This flat frame is lowered onto the soil round a 10 W, 450 nm laser's work area, to keep the light in. Zero is its centre, y to the rear. Below it goes a brush frame, 372 × 320 with 20 mm corners and 10 mm wide, with M4 inserts at x ±152, y ±155 and x ±181, y ±70. On top a bellows flange is bonded, a square of 241 inside and 273 outside, centred at y −20. The beam's field, held to 180 × 170 on the soil by the controls, wanders between y 0 and −41.

Four M12 sensors look down at x ±163, y ±132. It hangs by 2 mm cords at x ±159, y ±100, and must lie and tilt on the ground by its own small weight; a small servo lifts it. Soil, dew, stray laser light. Two a year.

Stray laser light rules out plastic, and the small servo rules out thick plate. A laser-cut sheet of 5052, 1.5 mm thick, weighs about 0.24 kg; the brush frame beneath stiffens its edge. Matt black anodising swallows reflections and resists wet soil.

The outline follows the brush frame, so no rim catches on stalks. The 240 mm square opening is centred at y −20, under the bellows, and spans y −140 to 100. The beam's field reaches from −126 to 85, so it stays clear at both ends.

Holes are 4.5 mm for the eight brush screws and 12.2 for the sensors. The cord holes are 2.5 mm: the cord slides through and its knot does not. They lie outside the bonded flange but over the lit space, so the cord must nearly fill them; what light still passes has to be tested.

The part in CadQuery (millimetres):

```python
"""Shoe. The guard's floor: it hangs on slack cords and lies on the soil by its own weight. z = 0 is its top."""

import cadquery as cq

CLEAR = {3: 3.4, 4: 4.5, 5: 5.5, 6: 6.6, 8: 9, 12: 13}
LEAD_IN = 0.5
WALL = 3
WELD_GAP = 0.2
HEAD = 300
SHOE, SHOE_SHEET, SHOE_CORNER, SHOE_OPENING = (372, 320), 1.5, 20, 240
SHOE_Y = 20  # the opening's centre lies so far in front of the shoe's
BRUSH_BACK = 10
BRUSH_SCREWS = (304, 140)  # apart along its ends and along its sides
SOIL_SENSORS, SOIL_SENSOR = (326, 264), (12, 10, 16, 24)  # apart in the shoe's corners; neck and body, across and long
LIFT_FLANGE = (28, 7)
CORD = 2
CORD_SPAN = 200


def grid(width, length, centre=(0, 0)):
    return [(centre[0] + i * width / 2, centre[1] + j * length / 2) for i in (-1, 1) for j in (-1, 1)]


SHOE_SCREWS = [*grid(BRUSH_SCREWS[0], SHOE[1] - BRUSH_BACK), *grid(SHOE[0] - BRUSH_BACK, BRUSH_SCREWS[1])]
LIFT_X = HEAD / 2 + LEAD_IN + LIFT_FLANGE[1]
LIFT_W = 2 * (LIFT_X + WALL)
CORD_HOLES, CORD_HOLE = grid(LIFT_W - WALL, CORD_SPAN), CORD + 0.5

opening = (
    cq.Workplane("XY", origin=(0, -SHOE_Y, 0))
    .rect(SHOE_OPENING, SHOE_OPENING)
    .extrude(-SHOE_SHEET)
    .edges("|Z")
    .fillet(WALL)
)
shoe = cq.Workplane("XY").rect(*SHOE).extrude(-SHOE_SHEET).edges("|Z").fillet(SHOE_CORNER).cut(opening)
for spots, diameter in ((SHOE_SCREWS, CLEAR[4]), (grid(*SOIL_SENSORS), SOIL_SENSOR[0] + WELD_GAP), (CORD_HOLES, CORD_HOLE)):
    shoe = shoe.faces(">Z").workplane(origin=(0, 0, 0)).pushPoints(spots).hole(diameter)

result = shoe
```
